Two live boards in a wall switch need an insulating carrier between them. Datum: wall face z = 0, switch centre, room side positive; mm.

- Clamped between a frame's recess, 44.2 x 67.2 with its stop at z = 3.2 either side of a 36.2 wide opening, and a housing mouth at z = 0, 42 x 67 inside.
- Front board: 29.4 wide, back face at 3.8, 2.2 holes at (10.5, 27.4) and (10.5, -4.2). A spring frame 1.2 thick lies on its front, with the same holes. Parts hang behind it at x 1 to 14.4, y -33 to -16.3, and at x -4.8 to -1.2, y -27.4 to -16.8.
- Rear board: 41 x 64, front face at 0.5, 2.3 holes at (17.5, -29) and (-17.5, 29). Pin rows at y = 2.2, 13.7, 20.7 and 28.4 reach z = 2.4. Ledges in the housing carry its long edges, from x = ±19.2 outward, at y = 29.5, 20.5, -14.5 and -29.5.
- A 3.2 x 6.4 connector at (-11, -4.4) joins them; its pins engage over the last 1.4.
- Keys push 50 N at x = 0, y = ±7.9 and ±23.7.
- Vents in the housing's sides, y -10 to 16, z -11.8 to -18, run on through its floor (inside face at z = -16.5) to x = ±18.3 and need screening; the rear board is notched there to x = ±18.65.
- 50,000 a year.

It separates mains pins from a second board, so flame-retardant polycarbonate fits, moulded as one tray.

The plate is 1.2 mm thick, with its middle raised to 3.8 to carry the front board. Over the pin rows, grooves thin it to 1.0 and leave 0.4 above the tips. Windows clear the hanging parts and the connector. The rim crosses the lower end of the largest, beyond y = -32.2, up to z = 2.6, so what hangs there, the radio's antenna end, may be at most 1.2 thick.

A 50 N push would bend so thin a plate. Ribs behind or close beside three of the key positions and a 2 mm prop behind the fourth therefore reach down to 0.1 mm above the rear board, which takes the load.

Pegs of 2 mm find both boards. The rear pair reaches 3.1 mm past the board's front face, so it lines the board up before the connector engages.

A baffle 30 mm long hangs behind each row of vents, down to z = -16.1, and passes through the board's notch with 0.2 to spare. It ends 0.4 above the housing's floor. From straight behind, the inner 0.7 mm of each vent stays open past it, in line with only the rear board's bare edge and the tray. Its faces are drafted for the mould.

The part in FreeCAD (millimetres):

```python
"""Partition. A tray that the yoke clamps on the housing's mouth. It carries the control board and keeps the power board on its ledges."""

import math

import FreeCAD as App
import Part
from FreeCAD import Vector

DRAFT = 1
PLAY = 0.2  # between mouldings
KEYS = 4
KEY_PITCH = 15.8
KEY_Y = [((KEYS - 1) / 2 - i) * KEY_PITCH for i in range(KEYS)]
VENT_Y = 3
ROOM_W, ROOM_H, ROOM_R, ROOM_Z = 44.2, 67.2, 3.9, 3.2  # takes the partition
END_PLAY = 0.1  # of the power board in its seat
POWER_W, POWER_H, POWER_T, POWER_Z, BOARD_R = 41, 64, 1.6, -1.1, 2.3  # tall parts face the back
CONTROL_T = 0.8
CONTROL_Z = 3.8
PARTITION_T, CROSS_RIBS, PROP_D = 1.2, ((23.7, 42), (10.1, 27)), 2  # ribs (y, length) and a prop lie behind the switches
GROOVE_W, GROOVE_FLOOR = 2, 1  # in the partition, over each row of relay and terminal pins
BAFFLE_X, BAFFLE_L, BAFFLE_T, BAFFLE_DEEP = 19.6, 30, 1.5, 16.1
PEG_D, CONTROL_PEGS, POWER_PEGS = 2, [(10.5, 27.4), (10.5, -4.2)], [(17.5, -29), (-17.5, 29)]
WINDOWS = [((7.7, -25.3), (14.4, 19)), ((-3, -22.1), (4.4, 11.4))]  # (middle, size) for the radio and its chip parts
SWITCH_Z = CONTROL_Z + CONTROL_T
TERMINAL_Y = 28.4
RELAY_Y = 2.2
RELAY_PINS = [(-2.35, 0), (2.35, 0), (2.35, 11.5), (2.35, 18.5)]  # coil, coil, line, load
HEADER_AT = (-11, -4.4)
HEADER_WINDOW = (7.8, 7.4)
FRAME_W = 29.8
FRAME_T = 1.2


def box(w, h, z0, z1, x=0, y=0):
    """A block with sharp corners, centred on x, y."""
    return Part.makeBox(w, h, z1 - z0, Vector(x - w / 2, y - h / 2, z0))


def outline(w, h, r, x, y, z):
    """A rectangle with corners of radius r, centred on x, y."""
    a, b = w / 2 - r, h / 2 - r
    corners = [(a, b, 0), (-a, b, 90), (-a, -b, 180), (a, -b, 270)]
    arcs = [Part.makeCircle(r, Vector(x + cx, y + cy, z), Vector(0, 0, 1), start, start + 90) for cx, cy, start in corners]
    edges = []
    for i, arc in enumerate(arcs):
        following = arcs[(i + 1) % 4]
        edges += [arc, Part.makeLine(arc.Vertexes[-1].Point, following.Vertexes[0].Point)]
    return Part.Wire(edges)


def block(w, h, r, z0, z1, x=0, y=0, draft=0):
    """A block with corners of radius r that narrows from z0 to z1."""
    base = outline(w, h, r, x, y, z0)
    if not draft:
        return Part.Face(base).extrude(Vector(0, 0, z1 - z0))
    inset = abs(z1 - z0) * math.tan(math.radians(draft))
    end = outline(w - 2 * inset, h - 2 * inset, r - inset, x, y, z1)
    return Part.makeLoft([base, end], True, True)


def peg(z0, z1):
    """A peg that finds a board's hole with its pointed end, z1."""
    point = z1 + (0.5 if z1 < z0 else -0.5)
    along = Vector(0, 0, z1 - z0)
    shank = Part.makeCone(PEG_D / 2, PEG_D / 2 - 0.05, abs(point - z0), Vector(0, 0, z0), along)
    tip = Part.makeCone(PEG_D / 2 - 0.05, PEG_D / 2 - 0.5, abs(z1 - point), Vector(0, 0, point), along)
    return shank.fuse(tip)


def partition_room():
    """Under the partition's raised middle, for the pins and flat parts of the power board."""
    room = block(FRAME_W - 2 * PARTITION_T, ROOM_H, 0.1, ROOM_Z - PARTITION_T, CONTROL_Z - PARTITION_T)
    for row in (TERMINAL_Y, *{RELAY_Y + y for _, y in RELAY_PINS}):
        room = room.fuse(block(FRAME_W - 2 * GROOVE_FLOOR, GROOVE_W, 0.1, ROOM_Z - PARTITION_T, CONTROL_Z - GROOVE_FLOOR, y=row))
    return room


w, h, r = ROOM_W - 2 * PLAY, ROOM_H - 2 * PLAY, ROOM_R - PLAY
under, seat = CONTROL_Z - PARTITION_T, POWER_Z + POWER_T + END_PLAY

partition = (
    block(w, h, r, ROOM_Z - PARTITION_T, ROOM_Z)
    .fuse(box(FRAME_W, h, ROOM_Z, CONTROL_Z))
    .cut(partition_room())
)
for middle, size in (*WINDOWS, (HEADER_AT, HEADER_WINDOW)):
    partition = partition.cut(box(*size, 0, CONTROL_Z, *middle))

rim = (
    block(w, h, r, 0, under)
    .cut(block(POWER_W + 2 * PLAY, POWER_H + 2 * PLAY, BOARD_R + PLAY, 0, under))
    .cut(box(w + 2, BAFFLE_L + 2, 0, under, 0, VENT_Y))
)
partition = partition.fuse(rim)

# ribs and prop
ribs = [box(length, PARTITION_T, seat, under, 0, y) for y, length in CROSS_RIBS]
ribs.append(box(PARTITION_T, KEY_PITCH, seat, under, -0.2, KEY_Y[3] - 1))
prop = Part.makeCylinder(PROP_D / 2, under - seat, Vector(0, KEY_Y[2], seat))
partition = partition.multiFuse([*ribs, prop])

for x in (-BAFFLE_X, BAFFLE_X):
    partition = partition.fuse(block(BAFFLE_T, BAFFLE_L, 0.3, ROOM_Z - PARTITION_T, -BAFFLE_DEEP, x, VENT_Y, DRAFT / 2))
for x, y in CONTROL_PEGS:
    partition = partition.fuse(peg(CONTROL_Z, SWITCH_Z + FRAME_T).translated(Vector(x, y, 0)))
for x, y in POWER_PEGS:  # these enter before the header's pins do
    partition = partition.fuse(peg(ROOM_Z - PARTITION_T, POWER_Z - 1.5).translated(Vector(x, y, 0)))

result = partition.removeSplitter()
Part.show(result)
```
